Needed: 400 wheels a year for the trolley of a hand-pushed welding boom, running on light rail among grit and spatter. Distances run outward from the axle's shoulder.
- The axle journal is 20 mm in diameter. Two sealed 6204 bearings (20 × 47 × 14 mm) run on it, one against the shoulder. A circlip sits at 59.1 mm, 27 mm across its lugs, and the journal ends at 64.5 mm.
- The rail head lies from 10 to 42 mm, its top 30 mm below the axle's centre.
- The wheel must keep the trolley on the track, with no more than 2.5 mm of total side play.
- A bracket passes under the wheel's inner end, 42.5 mm below the axle's centre.
- Load: 1.3 kN, at 26 mm from the shoulder.
- Walking pace, pushed by hand.

Everything on a wheel is round and must run true to the bearings, so it is turned, from C45 for a tread that wears well on steel rail. The tread is 60 mm in diameter. One flange, 82 mm across and 9 mm wide, sits inside the rail with about 1 mm of gap; the opposite wheel stops movement the other way. The flange stays 1.5 mm above the bracket. The bearings go as far apart as the journal allows, one at each end of a 62 mm body, so the load falls between them. The inner one takes 1.3 × 26/45 = 0.75 kN, far below its static rating of more than 6 kN. The bore narrows to 41 mm between the seats, and the shoulders hold the outer rings. The outer seat is sunk 3 mm, which tucks the circlip inside the wheel. Over the bearing, 6.5 mm of steel remains under the tread.

The part in build123d (millimetres):

```python
"""Wheel."""

from math import hypot
from build123d import *

WHEEL_BEARING = (20, 47, 14)
LEAD_IN = 0.5
SEAT_GRIP = 0.02  # the seats of outer rings are N7; the axle's shoulder and the circlip shut the two bearings in
WHEEL_D = 60
WHEEL_W = 62
FLANGE_D = 82
FLANGE_W = 9
WHEEL_BORE, WHEEL_RECESS = 41, 3


def outline(points, plane=Plane.XY):
    """A sketch through corners (u, v), or (u, v, radius) where they are rounded."""
    with BuildSketch(plane) as sketch:
        with BuildLine():
            Polyline(*[p[:2] for p in points], close=True)
        make_face()
        for u, v, radius in (p for p in points if len(p) == 3):
            fillet(sketch.vertices().sort_by_distance((u, v, 0))[0], radius)
    return sketch.sketch


def chamfered(section):
    """Corners (diameter, z) of a turned section; a third number chamfers that corner."""
    corners = []
    for k, (d, z, *size) in enumerate(section):
        for other in (section[k - 1], section[(k + 1) % len(section)]) if size else ():
            share = size[0] / hypot((other[0] - d) / 2, other[1] - z)
            corners.append((d + (other[0] - d) * share, z + (other[1] - z) * share))
        if not size:
            corners.append((d, z))
    return corners


def half_section(section):
    return outline([(d / 2, z) for d, z in chamfered(section)], Plane.XZ)


def bearing_bore(bearing, middle, z0, z1, recess=0):
    """Corners, from z1 down to z0, of a bore with a bearing seat at each end."""
    d, upper, lower = bearing[1] - SEAT_GRIP, z1 - recess - bearing[2], z0 + bearing[2]
    return [(d, z1, LEAD_IN), (d, upper), (middle, upper), (middle, lower), (d, lower), (d, z0, LEAD_IN)]


WHEEL_SECTION = [(FLANGE_D, 0, 1.5), (FLANGE_D, FLANGE_W, 2.5), (WHEEL_D, FLANGE_W), (WHEEL_D, WHEEL_W, 1.5), *bearing_bore(WHEEL_BEARING, WHEEL_BORE, 0, WHEEL_W, WHEEL_RECESS)]

with BuildPart() as wheel:
    revolve(half_section(WHEEL_SECTION), Axis.Z)

result = wheel.part
```
